Two 6001 bearings (12 × 28 × 8 mm) carry the top of a soldering robot's lifting shaft. They sit in one 28 mm bore and take up 30 mm of length over their outer faces. This ring keeps their outer rings apart. A second ring, 16 mm outside and 13.94 ± 0.02 mm long, lies between the inner rings. A nut closes the inner rings onto it, and the difference in length makes the preload, which must never vanish. The outer rings' end faces run from 25.6 to 28 mm diameter, and the shields lie 0.3 mm below them. A plate clamps the upper outer ring from above. The lift can push up to 500 N through the bearings. The ring does not turn, and it sits in the bearings' grease. One per robot, 120 a year.

Length is what matters here: 30 − 2 × 8 = 14 mm, held to ±0.02. Against the inner ring's 13.94 ± 0.02 the difference stays between 0.02 and 0.10 mm. That does not always leave a preload. A 6001 of normal play has 3 to 18 µm radially, and the press fit, 0.02 mm at most in an aluminium housing, takes up only about 10 µm of it. The 8 µm left in a loose pair are about 0.08 mm of end play, which a difference of 0.02 or even 0.06 mm does not close. Where the press fit is slack, all 18 µm remain and the end play is about 0.12 mm, and under the preload the inner rings close by some 0.04 mm more. I therefore ask the inner ring's designer to shorten it to 13.70 ± 0.02 mm. The difference is then at least 0.26 mm, and the inner ring no longer stops the nut. The nut is drawn up past the end play to 0.5 N m, and held there with thread lock. At a friction of 0.10 to 0.18 that leaves 190 to 330 N of preload. A pair of ball bearings loses its preload only at about 2.8 times that force, so at 530 N or more, and the lift pushes 500 N. This sleeve keeps its 14 mm.

The outside is 27.8 mm, which drops into the 28 mm bore without a press and leaves the bearings to fit the bore. The inside is 25 mm, far clear of the 16 mm inner ring. The sleeve bears on the races from 25.6 to 27.8 mm, an area of 92 mm², so 500 N and up to 330 N of preload make 9.0 MPa. The plate's four M3 screws, at up to 2 kN each, press through the same faces and add 87 MPa. That is 96 MPa at most, about half of the 190 MPa at which 303 may begin to yield.

I turn it from 303 stainless bar, which cuts cleanly and needs no coating that would alter the length. Both ends are faced to length.

The model, in OpenSCAD:

```openscad
// Shaft outer sleeve.

$fn = 96;

BEARING_6001 = [12, 17.1, 28, 8];  // bore, inner ring, outside, width
LIFT_Z = [246, 276];

eps = 0.01;

module sleeve(inside, outside, length) {
    difference() {
        cylinder(d = outside, h = length);
        translate([0, 0, -eps])
            cylinder(d = inside, h = length + 2 * eps);
    }
}

function between_bearings(bearing, span) = span[1] - span[0] - 2 * bearing[3];

span = LIFT_Z;

outside = BEARING_6001[2];

sleeve(outside - 3, outside - 0.2, between_bearings(BEARING_6001, span));
```
